- The floor between a robot's electronics bay and the liquid tank above. Datum: x = 0 centre plane, y = 0 wheel axle (rear positive), z = 0 deck top.
- Posts from below: M6 at (±140, 0) and (±140, 180). Tank posts above: M6 at (±125, -71) and (±125, 171), about 60 N each.
- A stand bolts on with eight M6 at x ±30 and ±128, y 234 and 254. A 150 N forward push 525 mm up pulls about 650 N on each rear screw.
- Shell: inner faces at x ±178.8 and y -158.8; M5 side screws at y 188 and 218, z -18, with a 1.2 mm shim on each side to fill the gap at them.
- Rear panel: inner face at y 268; M4 at x ±125, z -19.
- Passages: head cable 18 at (0, 248), gland M25 at (85, 125), drainpipe 12 at (137, 112).
- Hung below: converters on M4 at (±70, 45 ± 48); a board on M3, 100 × 46, at (-50, 170).
- 120 a year.

What loads this plate is the stand at its rear edge: 150 N on a 525 mm lever is 79 N m. I take 3 mm S355MC and bend a 30 mm flange down along the rear, only 11 mm behind the last row of stand screws, where it stiffens the edge that they work on. The same flange gives the rear panel its nuts.

Two more 30 mm flanges run down the sides and take the nuts for the shell's screws. The deck is 355.2 mm wide, which leaves 1.2 mm to the shell on each side and at the front. Bends, coating and a welded shell need that play to go together.

The stand's screws go into pressed-in M6 nuts, so nobody has to reach under with a spanner. The converters' studs and the board's standoffs are pressed in as well. Their holes in the top, and the head cable's, are drilled after bending; the rest are lasered. Plain steel press-in parts are made for sheet of up to 150 HB, and common S355 runs to about 190: they might not seat, and would then turn under the screw. So all of them, those in the flanges too, are of the hardened stainless kind that is sold for stainless sheet; it takes the same holes. Some of that kind stop at about 180 HB, so the sheet is S355MC, the grade for cold forming, which ends at 550 MPa, or about 165 HB. Stainless screws can seize in stainless nuts: they are driven by hand, with threadlocker, which also lubricates the thread. The model below is the deck with its holes, without these parts and the side shims.

The part in CadQuery (millimetres):

```python
"""Deck. z = 0 is its top."""

import cadquery as cq

BASE_W = 360
BASE_L = 540
SHELL_T = 1.2
DECK_GAP = 1.2
DECK_Z = 390
NOSE_L = 110
SIDE_SCREW_YS, SIDE_SCREW_Z = (188, 218), 372
FRONT_Y, BACK_Y = -BASE_L / 2, BASE_L / 2
STEP_Y = FRONT_Y + NOSE_L
INSIDE_X = BASE_W / 2 - SHELL_T
PANEL_T = 2
PANEL_Y = BACK_Y - PANEL_T
PANEL_SCREW_X, PANEL_SCREW_ZS = 125, (131, 371)
PLATE_T = 3
DECK_POSTS = [(x, y) for x in (-140, 140) for y in (0, 180)]
DECK_FLANGE, DECK_REAR_X = 30, 169
CONVERTER_HOLES = 96
BUCK_AT, BOOST_AT = (70, 45), (-70, 45)  # both hang under the deck, and so does the mist board
MIST_BOARD_AT = (-50, 170)
MIST_BOARD_HOLES = (46, 100)
STANDOFF_D = 4.2
HEAD_GROMMET = (22, 18)
TANK_Y = 50
TANK_POSTS = [(s * 125, TANK_Y + t * 121) for s in (-1, 1) for t in (-1, 1)]
DOWNPIPE_AT = (137, 112)
DOWNPIPE_HOLE = 16
ENTRY_AT = (85, 125)
ENTRY_D = 25
STAND_Y = 248
SOLE_SCREW_XS = (-128, -30, 30, 128)
SOLE_SCREW_YS = (-14, 6)
M6 = 6.6
CLINCH = {4: (5.4, 7.9, 2), 5: (6.4, 8.7, 2), 6: (8.7, 11, 4)}  # shank, body, height; hardened stainless, as are studs and standoffs: S355MC is too hard for plain steel ones


def grid(size, at=(0, 0)):
    return [(at[0] + s * size[0] / 2, at[1] + t * size[1] / 2) for s in (-1, 1) for t in (-1, 1)]


def pair(x, y):
    return [(-x, y), (x, y)]


def holes(places, diameter, plane="XY"):
    """Round holes through all that lies along the plane's normal, as a body to subtract."""
    return cq.Workplane(plane).pushPoints(places).circle(diameter / 2).extrude(BASE_L, both=True)


CONVERTER_STUDS = [(x, y + s * CONVERTER_HOLES / 2) for x, y in (BUCK_AT, BOOST_AT) for s in (-1, 1)]
MIST_BOARD_SCREWS = grid(MIST_BOARD_HOLES[::-1], MIST_BOARD_AT)
SOLE_SCREWS = [(x, STAND_Y + y) for x in SOLE_SCREW_XS for y in SOLE_SCREW_YS]

half, front, back = INSIDE_X - DECK_GAP, STEP_Y + SHELL_T + DECK_GAP, PANEL_Y - 2 * PLATE_T

# top with its two side flanges
deck = (
    cq.Workplane("XZ", origin=(0, back, 0))
    .polyline([
        (half, -DECK_FLANGE), (half, 0), (-half, 0), (-half, -DECK_FLANGE),
        (-half + PLATE_T, -DECK_FLANGE), (-half + PLATE_T, -PLATE_T),
        (half - PLATE_T, -PLATE_T), (half - PLATE_T, -DECK_FLANGE),
    ])
    .close()
    .extrude(back - front)
    .edges("|Y").edges(">>Z[-2]").fillet(PLATE_T)
    .edges("|Y").edges(">Z").fillet(2 * PLATE_T)
)

# rear flange
rear = (
    cq.Workplane("YZ", origin=(-DECK_REAR_X, 0, 0))
    .polyline([
        (PANEL_Y, -DECK_FLANGE), (PANEL_Y, 0), (back - 10, 0), (back - 10, -PLATE_T),
        (PANEL_Y - PLATE_T, -PLATE_T), (PANEL_Y - PLATE_T, -DECK_FLANGE),
    ])
    .close()
    .extrude(2 * DECK_REAR_X)
    .edges("|X").edges(">>Z[-2]").edges(">Y").fillet(PLATE_T)
    .edges("|X").edges(">Z").edges(">Y").fillet(2 * PLATE_T)
)
deck = deck.union(rear)

for places, d in ((DECK_POSTS + TANK_POSTS, M6), (SOLE_SCREWS, CLINCH[6][0]), ([(0, STAND_Y)], HEAD_GROMMET[0]), ([ENTRY_AT], ENTRY_D + 0.4),
                  (CONVERTER_STUDS, 4), (MIST_BOARD_SCREWS, STANDOFF_D), ([DOWNPIPE_AT], DOWNPIPE_HOLE)):
    deck = deck.cut(holes(places, d))
deck = deck.cut(holes([(y, SIDE_SCREW_Z - DECK_Z) for y in SIDE_SCREW_YS], CLINCH[5][0], "YZ"))
deck = deck.cut(holes(pair(PANEL_SCREW_X, PANEL_SCREW_ZS[1] - DECK_Z), CLINCH[4][0], "XZ"))

result = deck
```
